- Link between elbow and wrist of a robot arm that carries 5 kg.
- Datum: the elbow's end face, 100 mm in diameter, with a bore of 68 mm through a ledge 8 mm thick. Eight 4.5 mm holes lie on an 80 mm circle from 0°, with screws driven from inside the elbow. A hole for a 4 mm pin lies on that circle at 22.5°.
- 273 mm away is the floor of the wrist collar's recess, 83 mm in diameter and 6 mm deep. It has eight M4 threads on a 73 mm circle from 0°, and a 4 mm pin at 157.5° on that circle.
- Bending up to 140 N m in any direction. Stiffness matters for accuracy.
- A wire harness passes through with its plug, 16 × 8 mm.
- Workshop use, frequent knocks.
- 500 a year.

Bending falls toward the wrist, so the tube tapers from 73 to 57 mm outside, and its wall from about 5.5 to 3.8 mm. Even the full 140 N m at the thin end gives 140,000 / 7,900 mm³ = 18 MPa. The diameter is there for stiffness.

A taper with a flange at each end would waste most of a bar, and a plain tube would need welded flanges. I cast it in A356 in a metal die round a sand core, and turn both ends. Radii blend the tube into its flanges.

At the elbow, a 4 mm spigot centres the part, and a flange about 15 mm thick holds M4 threads 9.5 mm deep. At the wrist, a flange 6 mm thick fills the collar's recess and centres in it. Its screws are driven from beside the tube, so the casting stays within 65 mm diameter there; the 7 mm heads on the 73 mm circle clear it by 0.5 mm.

The bore is never under 49 mm, ample for the plug.

The part in build123d (millimetres):

```python
"""Forearm."""

import math
from collections import namedtuple
from build123d import *

FORE_LINK = 438
FIT = 0.04  # play of a pilot or a bonded seat, off the shaft
DOWEL_GRIP = 0.02  # a dowel's tight hole is reamed so much under
DOWEL_PLAY = 0.03  # and its free hole so much over
LEAD = 0.5  # lead-in chamfer
EDGE = 0.4  # cut edges that a hand meets are broken
STOCK = 1.5  # on the machined faces of castings
WALL, LIGHT_WALL = 5, 4  # cast walls, up to the elbow and beyond it
PITCH = {3: 0.5, 4: 0.7, 5: 0.8, 6: 1, 8: 1.25}
CLEARANCE = {3: 3.4, 4: 4.5, 5: 5.5, 6: 6.6, 8: 9}
REAMING = 0.1  # left on the diameter for a reamer
SUNK_HEAD = 2.24  # ISO 10642 head, in screw diameters
Holes = namedtuple("Holes", "kind d pcd angles depth")


def around(count, first=0):
    return tuple(first + 360 * k / count for k in range(count))


def polar(radius, angle):
    return radius * math.cos(math.radians(angle)), radius * math.sin(math.radians(angle))


def spots(holes):
    return [polar(holes.pcd / 2, angle) for angle in holes.angles]


def mate(holes, kind, depth):
    """The same circle of holes in the mating piece."""
    return holes._replace(kind=kind, depth=depth)


def tight(holes):
    """The hole that a dowel is pressed into."""
    return holes._replace(d=holes.d - DOWEL_GRIP)


def free(holes):
    """The hole that a pressed-in dowel slides into."""
    return holes._replace(d=holes.d + DOWEL_PLAY)


DOWEL_IN = 4.5
SPIGOT_H = 4
ELBOW_Z = 96
ELBOW_D = 100
FORE_D0, FORE_D1, FORE_T0, FORE_T1, FORE_FLARE = 73, 57, 15, 6, 10
FORE_SPIGOT, FORE_FLANGE = 68, 83
COLLAR_END = 75  # from the axis of the wrist's first joint
FORE_L = FORE_LINK - ELBOW_Z - COLLAR_END + FORE_T1
FORE_HOLES, FORE_DOWEL = Holes("blind tap", 4, 80, around(8), 9.5), Holes("blind ream", 4, 80, (22.5,), DOWEL_IN)
COLLAR_HOLES = Holes("blind tap", 4, 73, around(8), 9.5)
COLLAR_DOWEL = Holes("blind ream", 4, 73, (22.5,), DOWEL_IN)
HIGH = (Align.CENTER, Align.CENTER, Align.MAX)


def profile(corners, plane=Plane.XZ):
    """Half section of a round piece. A corner is (r, z), or (r, z, c) with a chamfer c or, if negative, a radius."""
    with BuildSketch(plane) as sketch:
        with BuildLine():
            Polyline(*[corner[:2] for corner in corners], close=True)
        make_face()
        for r, z, size in (corner for corner in corners if len(corner) == 3):
            vertex = sketch.vertices().sort_by_distance((r, z, 0))[0]
            chamfer(vertex, size) if size > 0 else fillet(vertex, -size)
    return sketch.sketch


def seats(holes, z=0, up=True):
    """A place at each hole, on a face that looks up or down."""
    return [Location((x, y, z), (0 if up else 180, 0, 0)) for x, y in spots(holes)]


def drill_at(places, kind, d, depth):
    """Holes of one kind in the part that is being built."""
    with Locations(*places):
        if kind == "sunk":
            CounterSinkHole(CLEARANCE[d] / 2, SUNK_HEAD * d / 2, depth, 90)
        else:
            Cylinder((CLEARANCE[d] if kind == "clear" else d) / 2, depth, align=HIGH, mode=Mode.SUBTRACT)
        if kind == "blind":
            with Locations((0, 0, -depth)):  # the point of the drill
                Cone(0, d / 2, 0.3 * d, align=HIGH, mode=Mode.SUBTRACT)
        if kind == "blind tap":
            Cylinder((d - PITCH[d]) / 2, depth + 2 * PITCH[d], align=HIGH, mode=Mode.SUBTRACT)
        if kind == "blind ream":
            pilot_r = round(d - REAMING, 1) / 2
            Cylinder(pilot_r, depth + 0.6, align=HIGH, mode=Mode.SUBTRACT)
            with Locations((0, 0, -depth - 0.6)):  # the point of the drill
                Cone(0, pilot_r, 0.6 * pilot_r, align=HIGH, mode=Mode.SUBTRACT)


def drill(holes, z=0, up=True, face=Plane.XY):
    drill_at([face.location * seat for seat in seats(holes, z, up)], holes.kind, holes.d, holes.depth)


FORE_LAND = 2.5
FORE_TOP = Plane((0, 0, FORE_L), x_dir=(-1, 0, 0), z_dir=(0, 0, -1))  # the floor of the collar's recess


def forearm_section():
    r0, r1, high = FORE_D0 / 2, FORE_D1 / 2, FORE_L - FORE_T1
    return [(r0 - WALL, -SPIGOT_H), ((FORE_SPIGOT - FIT) / 2, -SPIGOT_H, LEAD), ((FORE_SPIGOT - FIT) / 2, 0), (ELBOW_D / 2, 0, EDGE), (ELBOW_D / 2, FORE_T0 - 1, -3),
            (r0, FORE_T0 + 1, -FORE_FLARE), (r1, high - STOCK, -2), (r1 + FORE_LAND, high - STOCK), (r1 + FORE_LAND + STOCK, high),
            ((FORE_FLANGE - FIT) / 2, high, EDGE), ((FORE_FLANGE - FIT) / 2, FORE_L, LEAD), (r1 - LIGHT_WALL, FORE_L)]


with BuildPart() as part:
    revolve(profile(forearm_section()), Axis.Z)
    drill(FORE_HOLES, up=False)
    drill(tight(FORE_DOWEL), up=False)
    drill(mate(COLLAR_HOLES, "clear", FORE_T1), up=False, face=FORE_TOP)
    drill(free(mate(COLLAR_DOWEL, "ream", FORE_T1)), up=False, face=FORE_TOP)

result = part.part
```
